We need a plate that lets a 20 kg robot arm stand on a table; 1,000 a year, indoors. Datum: the arm's upright axis, with y toward the table's front edge.

- On top sits a round foot, 190 mm across and 14 mm thick. It has four 9 mm holes for M8 on a 170 mm circle, at 45° to the table's edge. Nothing may stick out below.
- For slow trials two clamps press down with 4 kN each, on pads of 24 × 34 mm centred at x = ±98, y = 57. Their uprights pass the table's edge at y = 104.
- For full speed the plate is bolted to a bench with M8 near its corners. The bench's holes may be 10 mm off, along x or y.

The arm tips the plate with up to 200 N m, in any direction.

The outline follows from the clamps. 256 × 196 mm puts material under both pads and ends at y = 98, 6 mm short of the table's edge.

A flat plate in 6061-T6 needs only laser cutting, then drilling and tapping. Tapped holes take the foot's four M8, so no nuts stand out below. At 12 mm, a 25 mm screw through a 1.6 mm washer and the 14 mm foot finds 9.4 mm of plate and stays inside it.

The bench's holes vary along both directions, so each corner has two slots, one along x and one along y, which cross at one centre, x = ±107, y = ±77. They are 9 mm wide and 30 mm long, which lets an M8 bolt shift by at least 10 mm each way along either slot.

They cross because a bolt has only 0.5 mm across its slot: with the two slots apart, a hole that is 10 mm off across its slot would be missed by 9.5 mm. Hardened washers, 23 mm across and 4 mm thick, go under the bolts' heads: the crossing is 12.7 mm from corner to corner and a head only 13 mm, so a thin washer would dish. The slots leave 6 mm of metal to the plate's edges, and over 85% of each clamp's pad on metal.

The weakest section runs through two of the slots, where about 135 mm of width is left: 200,000/(135 × 12²/6) = 62 MPa, far below the alloy's yield. The corners are rounded to 18 mm.

The model, in build123d:

```python
"""Table plate."""

from build123d import *

PLATE_WIDTH, PLATE_DEPTH, PLATE, PLATE_CORNER = 256, 196, 12, 18
PLATE_SLOTS = ((107, 77, 30, 0), (107, 77, 30, 90))  # x, y, length, angle; they cross, and take M8 bolts with 23 x 4 washers for work at full speed, while the clamps serve for slow work beside a person
PLATE_SLOT = 9
FOOT_CIRCLE = 170


def circle_of(diameter, count, z=0, start=None):
    """Places on a screw circle; they straddle the x axis unless a start angle is given."""
    return [Rot(0, 0, (180 / count if start is None else start) + k * 360 / count) * Pos(diameter / 2, 0, z) for k in range(count)]


with BuildPart() as part:
    with BuildSketch():
        RectangleRounded(PLATE_WIDTH, PLATE_DEPTH, PLATE_CORNER)
        for x, y, length, angle in PLATE_SLOTS:
            with GridLocations(2 * x, 2 * y, 2, 2):
                SlotOverall(length, PLATE_SLOT, rotation=angle, mode=Mode.SUBTRACT)
    extrude(amount=PLATE)
    with Locations(circle_of(FOOT_CIRCLE, 4)):
        Hole(8 / 2)  # M8

result = part.part
```
